Four gearboxes with the same first stages drive a cleaning robot's wheels and mops. This part passes the motion from the motor's pinion to the second gear. Heights count from the inside of the wall that carries the motor.

1. It turns on a fixed steel pin, 2.5 mm in diameter, between bosses that end at 0.5 and 12.7 mm.
2. Motor pinion: 12 teeth, module 0.5, 14.5 mm away, from 0.6 to 6.4 mm.
3. Second gear's wheel: 50 teeth, module 0.6, 18.6 mm away, from 8.1 to 11.9 mm. Below it, that gear's own pinion has a tip radius of 5.6 mm.
4. The motor runs at up to 12,000 rpm and peaks at 24 mN m, when a wheel stalls.
5. Greased, indoors, up to 40 °C.
6. 1.2 million a year.

The centre distances settle the teeth: 2 x 14.5 / 0.5 − 12 = 46 on the wheel, and 2 x 18.6 / 0.6 − 50 = 12 on the pinion. The wheel's tip radius of 12 mm passes the next pinion with 1 mm to spare.

Wheel and pinion are one acetal moulding, which runs on the steel pin without a bush; the bore is 2.65 mm. At the peak the small pinion carries 24 x 46/12 / 3.6 = 26 N. Over the 3.8 mm of shared face that makes about 46 MPa at the tooth root, roughly 70% of acetal's yield.

The wheel is 3.8 mm wide with a 1.8 mm web, so that the rim cools evenly and stays round. The pinion is 6.8 mm long and covers its mate at both ends. Short 5 mm hubs run from 0.7 to 12.5 mm and leave 0.2 mm of play at each boss. All teeth lie in one half of the mould, so a mismatch of the halves cannot set wheel and pinion off centre.

CAD program (build123d, mm):

```python
"""First gear."""

import math
from build123d import *

DRAFT = 0.6
SIDES = (1, -1)  # left, right


def polar(radius, angle, centre=(0, 0)):
    return centre[0] + radius * math.cos(math.radians(angle)), centre[1] + radius * math.sin(math.radians(angle))


STAGES = ((0.5, 12, 46), (0.6, 12, 50), (0.8, 12, 44))
BACKLASH = 0.14
PIN_D = 2.5
FIRST_Z = ((1.7, 5.5), (5.5, 12.3), (0.7, 12.5))


def disc(d, *places):
    with BuildSketch() as sketch:
        with Locations(*(places or [(0, 0)])):
            Circle(d / 2)
    return sketch.sketch


def prism(sketches, z0, z1, draft=DRAFT, on=Plane.XY):
    """Solids from z0 to z1 that narrow toward z1."""
    solids = []
    for sketch in sketches if isinstance(sketches, list) else [sketches]:
        for face in sketch.faces():
            solid = Solid.extrude(Pos(0, 0, z0) * face, (0, 0, z1 - z0))
            if draft:
                walls = [f for f in solid.faces() if abs(f.normal_at().Z) < 0.5]
                solid = solid.draft(walls, Plane((0, 0, z0), z_dir=(0, 0, z1 - z0)), draft)
            solids.append(on.location * solid)
    return solids


def pad(sketches, z0, z1, draft=DRAFT, on=Plane.XY):
    add(prism(sketches, z0, z1, draft, on))


def pocket(sketches, z0, z1, draft=DRAFT, on=Plane.XY):
    add(prism(sketches, z0, z1, draft, on), mode=Mode.SUBTRACT)


def pierce(sketches, z0, z1, on=Plane.XY):
    pocket(sketches, z0, z1, 0, on)


def teeth(module, count):
    """Involute spur teeth, 20 degrees; the first points along +x."""
    pitch = module * count / 2
    base, tip, root = pitch * math.cos(math.radians(20)), pitch + module, pitch - 1.25 * module

    def half(r):
        involute = lambda a: math.tan(a) - a
        return math.degrees((math.pi * module - BACKLASH) / 4 / pitch + involute(math.radians(20)) - involute(math.acos(min(base / r, 1))))

    start, edges = max(base, root), []
    radii = (start, (start + tip) / 2, tip)
    for k in range(count):
        at = lambda r, side, tooth=k: (*polar(r, 360 * tooth / count + side * half(r)), 0)
        edges += [Edge.make_three_point_arc(*[at(r, side) for r in radii]) for side in SIDES]
        edges += [Edge.make_line(at(tip, -1), at(tip, 1)), Edge.make_line(at(root, 1), at(root, -1, k + 1))]
        if root < base:
            edges += [Edge.make_line(at(root, side), at(start, side)) for side in SIDES]
    return Sketch([Face(Wire(edges))])


def gear_wheel(stage, z0, z1, hub):
    """A toothed rim on a middle web."""
    module, _, count = stage
    pad(teeth(module, count), z0, z1, 0)
    ring, sink = disc(module * (count - 2.5) - 3) - disc(hub), (z1 - z0 - 1.8) / 2
    pocket(ring, z0, z0 + sink, 2)
    pocket(ring, z1, z1 - sink, 2)


def cluster_gear(wheel, pinion, wheel_z, pinion_z, ends):
    with BuildPart() as gear:
        gear_wheel(wheel, *wheel_z, pinion[0] * (pinion[1] + 2) + 0.4)
        pad(teeth(*pinion[:2]), *pinion_z, 0)
        pad(disc(5), *ends, 0)
        pierce(disc(PIN_D + 0.15), *ends)
    return gear.part


result = cluster_gear(STAGES[0], STAGES[1], *FIRST_Z)
```
